This gear turns the fork of a steered drive wheel through ±135°. Datum: the steering axis; z up from the fork plate's top edge.

- Pinion: 20 teeth, module 2, at 100 mm centres, z 1 to 19. Overall ratio 4:1. An encoder's pinion of the same size meshes at z 8 to 18.
- Above: a slewing bearing with its underside at z 20. Inner ring: 55 mm bore, six M5 screws from above on a 69 mm circle. The outer ring, from 84 mm, must stay free.
- Below: a fork plate, x 28 to 43, with M8 threads at x 35.5, y ±31 and ±54, and 5 mm dowels at y ±42.5. Any fork must fit.
- A 29 mm cable plug stands on the axis; its 7 and 5 mm cables leave toward +x.
- A mudguard takes M4 screws at (±55, ±35); a stop screw, M8, sits at (−69, 0).
- Torque 40 Nm, 100 Nm peak; wheel load 3.6 kN. Dusty, little care. 600 a year.

The ratio gives 80 teeth, 160 mm on the pitch circle. At 100 Nm the tooth force is 100 / 0.08 = 1,250 N. With 17 mm in mesh the root stress is 1,250 / (17 × 2 × 0.43) = 86 MPa, so plain C45 will do, turned, hobbed and blackened.

The gear is also the joint between bearing and fork, which saves a separate flange. A 79 mm boss rises 2 mm above the teeth, so only the inner ring touches it, and a 55 mm spigot centres it. The fork's M8 screws go down through counterbores, which keeps their heads below the bearing.

One dowel has a round hole, the other a 5 x 6 mm slot that points at it. The hole locates, the slot stops rotation, and small differences in spacing between forks don't matter.

The cables lie in a 16 mm wide, 8 mm deep duct milled in the underside, leading from the 30 mm bore out to 70 mm. The fork plate passes beneath it.

The model, in CadQuery:

```python
"""Ring gear."""

import math
import cadquery as cq

ARM_Z = 211
SEAT_DEPTH = 2
MODULE = 2
RING_TEETH = 80
BACKLASH = 0.1
RING_Z, RING_T, RING_BORE, RING_BOSS, DOG_R = 178, 18, 30, 79, 69
SLEW_BORE = 55
SLEW_H = 15
SLEW_INNER_PCD = 69
SLEW_Z = ARM_Z + SEAT_DEPTH - SLEW_H
FORK_FACE = 28
FORK_T = 15
FORK_SCREW_YS, FORK_DOWEL_YS = (-54, -31, 31, 54), (-42.5, 42.5)
FORK_MID = FORK_FACE + FORK_T / 2
SLIP = 0.04
DUCT_W, DUCT_DEPTH, DUCT_END = 16, 8, 70  # the wheel's cables lie in it
MUDGUARD_SCREWS = [(x, y) for x in (-55, 55) for y in (-35, 35)]
PITCH = {3: 0.5, 4: 0.7, 5: 0.8, 6: 1, 8: 1.25, 10: 1.5}
CLEAR = {3: 3.4, 4: 4.5, 5: 5.5, 6: 6.6, 8: 9, 10: 11}
COUNTERBORE = {5: (9.5, 5.5), 6: (11, 7), 8: (14, 9)}


def polar(radius, angle):
    return radius * math.cos(math.radians(angle)), radius * math.sin(math.radians(angle))


def level(z):
    return cq.Workplane("XY", origin=(0, 0, z))


def underside(z):
    """The plane at that height seen from below; x stays, y turns round."""
    return cq.Workplane(cq.Plane(origin=(0, 0, z), xDir=(1, 0, 0), normal=(0, 0, -1)))


def tooth_gaps(teeth, thickness):
    """The gaps of a 20 degree involute gear, with a tooth on +x."""
    pitch_r, pressure = MODULE * teeth / 2, math.radians(20)
    base, root, beyond = pitch_r * math.cos(pressure), pitch_r - 1.25 * MODULE, pitch_r + 1.2 * MODULE

    def involute(a):
        return math.tan(a) - a

    def half(r):
        return math.degrees(
            math.pi / 2 / teeth + BACKLASH / 2 / pitch_r - involute(pressure) + involute(math.acos(base / r))
        )

    middle = (2 * root + beyond) / 3
    gap = (
        cq.Workplane("XY")
        .moveTo(*polar(root, -half(root)))
        .threePointArc(polar(middle, -half(middle)), polar(beyond, -half(beyond)))
        .lineTo(*polar(beyond, half(beyond)))
        .threePointArc(polar(middle, half(middle)), polar(root, half(root)))
        .close()
        .extrude(thickness)
        .val()
    )
    return cq.Workplane(obj=cq.Compound.makeCompound(
        [gap.rotate((0, 0, 0), (0, 0, 1), (i + 0.5) * 360 / teeth) for i in range(teeth)]
    ))


FORK_SCREWS, FORK_DOWELS = [(FORK_MID, y) for y in FORK_SCREW_YS], [(FORK_MID, y) for y in FORK_DOWEL_YS]
DOG_AT = (-DOG_R, 0)
TIP_RADIUS = MODULE * (RING_TEETH + 2) / 2
RING_SEAT, MUDGUARD_THREAD = SLEW_Z - RING_Z, 9
DOWEL_D, DOWEL_SLOT_L, DOWEL_SLOT_DEPTH = 5, 6, 9  # one dowel stands in a hole, the other in a slot that points at it
SPIGOT_R, SPIGOT_TOP = (SLEW_BORE - SLIP) / 2, RING_SEAT + 4
RING_GEAR = [
    (RING_BORE / 2, 2),
    (RING_BORE / 2 + 2, 0),
    (TIP_RADIUS, 0),
    (TIP_RADIUS, RING_T),
    (RING_BOSS / 2, RING_T),
    (RING_BOSS / 2, RING_SEAT),
    (SPIGOT_R, RING_SEAT),
    (SPIGOT_R, SPIGOT_TOP - 0.8),
    (SPIGOT_R - 0.8, SPIGOT_TOP),
    (RING_BORE / 2 + 1, SPIGOT_TOP),
    (RING_BORE / 2, SPIGOT_TOP - 1),
]


def make_ring_gear():
    gear = cq.Workplane("XZ").polyline(RING_GEAR).close().revolve(360, (0, 0, 0), (0, 1, 0))
    gear = gear.cut(tooth_gaps(RING_TEETH, RING_T))
    gear = gear.copyWorkplane(level(RING_SEAT)).polarArray(SLEW_INNER_PCD / 2, 30, 360, 6).hole(5)
    gear = gear.copyWorkplane(level(RING_T)).pushPoints(FORK_SCREWS).cboreHole(CLEAR[8], *COUNTERBORE[8])
    gear = gear.copyWorkplane(level(RING_T)).pushPoints(FORK_DOWELS[:1]).hole(DOWEL_D)
    gear = gear.cut(
        level(0).pushPoints(FORK_DOWELS[1:]).slot2D(DOWEL_SLOT_L, DOWEL_D, 90).extrude(DOWEL_SLOT_DEPTH)
    )
    gear = gear.copyWorkplane(level(RING_T)).pushPoints([DOG_AT]).hole(8)
    gear = gear.cut(
        level(0)
        .center((DUCT_END - DUCT_W / 2) / 2, 0)
        .slot2D(DUCT_END + DUCT_W / 2, DUCT_W)
        .extrude(DUCT_DEPTH)
    )
    # Blind threads, drilled some pitches deeper.
    return (
        gear.copyWorkplane(underside(0))
        .pushPoints(MUDGUARD_SCREWS)
        .cboreHole(4 - PITCH[4], 4, MUDGUARD_THREAD, MUDGUARD_THREAD + 3 * PITCH[4])
    )


result = make_ring_gear()
```
